The drone's landing legs are hoops of 16 mm tube whose straight top lies against the underside of a 2 mm frame plate. Your part holds the hoop up against that plate; three are spaced along each hoop. The plate has two 3.4 mm holes per clamp, 12 mm either side of the tube's axis, and M3 x 10 screws come down through them from above. The tube's axis is 8 mm below the plate. The clamp must grip the tube, not just surround it.

If the machine lands hard on one side, the hoop levers about its outer clamp and pulls down on the middle one with about 430 N. Mud, spray and hose water reach it. There are two hoops on each of 200 machines a year, so 1,200 clamps. Keep the cost per piece low.

A flat U does the whole job, so each clamp is laser-cut from 6 mm 6061-T6 plate. The only later machining is two M3 threads, tapped into the ends of its arms in a jig.

The U is 16.2 mm wide, and the clamp is 32 mm wide. That leaves arms 7.9 mm wide for the threads, which are 9 mm deep. With the plate and gap taken off, the M3 x 10 screws reach about 7.5 mm into them. Laser cut and tube can each be 0.1 mm out, so with a U of just the tube's 16 mm many clamps would jam.

The arms stop 0.5 mm short of the frame plate, so the screws pull the tube tight before the arms can touch.

The bridge under the tube is 6 mm deep. As the U is a little wider than the tube, the tube bears on the middle of the bridge, 12 mm from each screw. With 215 N at each screw, the bridge bends with about 2.6 N m, and 3.5 mm would bear that, at 210 MPa. The lower corners are rounded at 10 mm.

That is the landing alone. Since the arms stand clear of the plate, the screws' own tension bends the bridge too. At the usual 1 N m, each M3 screw pulls with about 1,700 N. That bends the bridge with about 20 N m, and even at 6 mm it would yield. So the screws must be tightened to only 0.25 N m, with threadlocker. Each then pulls with about 420 N. With the whole landing load on top, the bridge bends with at most 7.6 N m, or about 210 MPa, and 6061-T6 yields at 240 MPa or more. At 3.5 mm it would reach some 620 MPa, and at 5 mm still some 300 MPa.

CAD program (CadQuery, mm):

```python
"""Leg clamp, drawn flat: the tube's axis is z, and the frame plate lies toward +y."""

import cadquery as cq

SIDES = (1, -1)
M3 = 3
M3_CORE = 2.5
TAP_RUN_OUT = 2  # drilled beyond a blind thread
LEG_D = 16
LEG_CLAMP_T = 6
LEG_CLAMP_W = 32
LEG_CLAMP_LOW = 14  # leaves a 6 mm bridge, for screws tightened to 0.25 N m
LEG_CLAMP_PLAY = 0.2  # for the scatter of laser cut and tube
LEG_CLAMP_CORNER = 10
LEG_CLAMP_SIDE, LEG_CLAMP_DRAW, LEG_CLAMP_THREAD = 12, 0.5, 9


def tapped(d, core_d, start, thread):
    """A blind tapped hole toward -y: the thread at its major diameter, and the tap drill's run-out and point beyond it."""
    core = core_d / 2
    tip = thread + TAP_RUN_OUT
    return (
        cq.Workplane("XY", origin=start)
        .polyline([(0, 0), (d / 2, 0), (d / 2, -thread), (core, -thread), (core, -tip), (0, -tip - 0.6 * core)])
        .close()
        .revolve(360, (0, 0, 0), (0, 1, 0))
    )


LEG_CLAMP_TOP = LEG_D / 2 - LEG_CLAMP_DRAW

slot = (
    cq.Workplane("XY")
    .center(0, (LEG_D + LEG_CLAMP_PLAY) / 2)  # the tube still touches the bridge
    .slot2D(2 * LEG_D + LEG_CLAMP_PLAY, LEG_D + LEG_CLAMP_PLAY, 90)
    .extrude(LEG_CLAMP_T)
)

clamp = (
    cq.Workplane("XY", origin=(0, -LEG_CLAMP_LOW, 0))
    .box(LEG_CLAMP_W, LEG_CLAMP_TOP + LEG_CLAMP_LOW, LEG_CLAMP_T, centered=(True, False, False))
    .edges("|Z")
    .edges("<Y")
    .fillet(LEG_CLAMP_CORNER)
    .cut(slot)
)
for s in SIDES:
    clamp = clamp.cut(tapped(M3, M3_CORE, (s * LEG_CLAMP_SIDE, LEG_CLAMP_TOP, LEG_CLAMP_T / 2), LEG_CLAMP_THREAD))

result = clamp
```
